At each end of a pneumatic cylinder's stroke, the piston needs something soft to land on. The buffer sits in the end cap; datum is the cap's hub face.

1. The seat is a ring-shaped recess, 40 to 52.5 mm across at the datum and 14.5 mm deep. Its walls close in by 2.5° a side.
2. A snap groove, 53.3 mm across, lies 1.6 to 3.6 mm deep in the outer wall.
3. The seat floor has a blind hole at 23.1 mm radius, 8 mm deep, tapering from 4 to 3 mm.
4. A 3.5 mm air hole at 21.2 mm radius must stay open. Seen from the piston, it lies 31.8° clockwise of the blind hole.
5. Unloaded, the piston must stop 1.5 mm from the hub, touching only inside 53 mm diameter. Air must reach its face.
6. Landing energy is about 1 J, then 3,741 N steady, without metal contact.
7. -20 to +80 °C; 40,000 a year.

Landing softly and snapping into a groove both call for an elastomer. TPU of 55 Shore D is injection moulded in one piece, with no separate fastener.

The part is an open ring that stands 1.5 mm above the hub. Its 6 mm gap lies over the air hole, and a tapered peg in the blind hole stops it from turning. A 53.1 mm barb holds it in the groove.

Below the barb the outer flank has 0.5 mm of room, so the rubber can bulge under load instead of jamming. Five 4 mm slots across the top, together with the gap, let air reach the landed piston.

The pads end at 52 mm diameter and leave about 690 mm² of contact. At 3,741 N that is 5.4 MPa. Heat decides the grade. TPU of 95 Shore A would give way by about 1.1 mm at room temperature, but at +80 °C it is only about half as stiff: the load would take up the whole 1.5 mm, and the piston would meet the metal. 55 Shore D is roughly twice as stiff. I expect about 0.55 mm of compression at room temperature and 1.1 mm at +80 °C, which keeps the piston 0.4 mm off the hub; a press test at 80 °C must confirm it.

The price is a harder landing. At room temperature, 1 J presses the ring in by about 0.5 mm and peaks near 3.7 kN, about the steady load; the softer grade would peak near 2.6 kN. In the cold the peak is higher still. The ring also takes about twice the push to snap in.

CAD program (build123d, mm):

```python
"""Buffer, of TPU, 55 Shore D. The hub face is at z = INNER_FACE (42.5 mm), and the piston lands from above. The gap is drawn at angle 0; in the cap, the part is turned by BYPASS_ANGLE, which brings the gap over the air hole."""

import math
from build123d import *

SIDE = 75
LEAD = 0.5  # the barb's ramp starts this far below the groove, and the peg ends this far short of its hole's floor
CAP_L = 34.5
DRAFT = 1  # on the pads and in the gap
CORE_DRAFT = 2.5
PIN_DRAFT = 3.4
CORE_R = 0.6
SPIGOT_L = 8
INNER_FACE = CAP_L + SPIGOT_L
BUFFER_SEAT_BORE, BUFFER_SEAT_D, BUFFER_SEAT_L = 40, 52.5, 14.5
BUFFER_R, BUFFER_FLOOR = (BUFFER_SEAT_BORE + BUFFER_SEAT_D) / 4, INNER_FACE - BUFFER_SEAT_L
BUFFER_PROUD, BUFFER_PLAY = 1.5, 0.1
BUFFER_BULGE = 0.5  # room round it, below the barb, so that it can be pressed flush without jamming in its seat
LANDING = INNER_FACE + BUFFER_PROUD
BARB_D, BARB_W, BARB_Z = 53.3, 2, INNER_FACE - 3.6  # the groove that it snaps into
BARB_LAND = 0.8
PEG_ANGLE, PEG_D, PEG_L = 82.5, 4, 8  # the blind hole in the seat floor; the ring's peg fills it, and keeps the gap over the air hole
BUFFER_GAP = 6
BUFFER_SLOTS, BUFFER_SLOT_W = 6, 4  # they let the air across the landed piston's face; the gap is one of them
NEEDLE_X = 12.4
BYPASS_X = NEEDLE_X + 1
BYPASS_DEPTH = 21.1
BYPASS_ANGLE = math.degrees(math.atan2(SIDE / 2 - BYPASS_DEPTH, BYPASS_X))


def slope(degrees):
    return math.tan(math.radians(degrees))


def half_section(points):
    """The outline (radius, z) of a round piece, to be revolved about Z; a third number rounds that corner."""
    with BuildSketch(Plane.XZ, mode=Mode.PRIVATE) as outline:
        Polygon(*[point[:2] for point in points], align=None)
        for r, z, blend in [point for point in points if len(point) > 2]:
            fillet(outline.vertices().sort_by_distance((r, z))[0], blend)
    return Plane.XZ * outline.sketch_local


def core(outline, depth, angle=PIN_DRAFT):
    """A pin that stands on an outline: drafted, with a rounded tip."""
    with BuildPart(mode=Mode.PRIVATE) as steel:
        extrude(outline, amount=depth)
        base = Plane(outline.faces()[0])
        draft(steel.faces().filter_by(Axis.Z, reverse=True), Plane(base.origin, z_dir=base.z_dir * depth), angle)
        fillet(steel.edges().group_by(Axis.Z)[-1 if depth > 0 else 0], CORE_R)
    return steel.part


def seat_walls(z):
    """Inner and outer radius of the buffer's seat at that height."""
    lean = (INNER_FACE - z) * slope(CORE_DRAFT)
    return BUFFER_SEAT_BORE / 2 + lean, BUFFER_SEAT_D / 2 - lean


def peg(d, length, angle):
    with BuildSketch(Plane.XY.offset(BUFFER_FLOOR + CORE_R), mode=Mode.PRIVATE) as root, PolarLocations(BUFFER_R, 1, angle):
        Circle(d / 2)
    return core(root.sketch, -length - CORE_R)


BARB_TOP = BARB_Z + BARB_W - BUFFER_PLAY

def walls(z, room):
    inner, outer = seat_walls(z)
    return (inner + BUFFER_PLAY, z), (outer - room, z)

(low_in, low_out), (high_in, high_out), barb = walls(BUFFER_FLOOR, BUFFER_BULGE), walls(BARB_TOP, BUFFER_PLAY), BARB_D / 2 - BUFFER_PLAY
lean = (LANDING - BARB_TOP) * slope(DRAFT)
with BuildPart() as buffer:
    revolve(half_section([low_in, low_out, walls(BARB_Z - LEAD, BUFFER_BULGE)[1], (barb, BARB_TOP - BARB_LAND), (barb, BARB_TOP), high_out,
                          (high_out[0] - lean, LANDING), (high_in[0] + lean, LANDING), high_in]), Axis.Z)
    fillet(buffer.edges().group_by(Axis.Z)[0], CORE_R + BUFFER_PLAY)
    add(peg(PEG_D - 4 * BUFFER_PLAY, PEG_L - LEAD, PEG_ANGLE - BYPASS_ANGLE))
    with BuildSketch(Plane.XY.offset(INNER_FACE)):
        with PolarLocations(BUFFER_SEAT_D / 2, BUFFER_SLOTS):
            Rectangle(BUFFER_SEAT_D / 2, BUFFER_SLOT_W)
    extrude(amount=BUFFER_PROUD, mode=Mode.SUBTRACT)
    with BuildSketch(Plane.XY.offset(BARB_TOP)) as gap:
        Rectangle(SIDE / 2, BUFFER_GAP, align=(Align.MIN, Align.CENTER))
    for way in (1, -1):
        extrude(gap.sketch, amount=way * BUFFER_SEAT_L, taper=-DRAFT, mode=Mode.SUBTRACT)

result = buffer.part
```
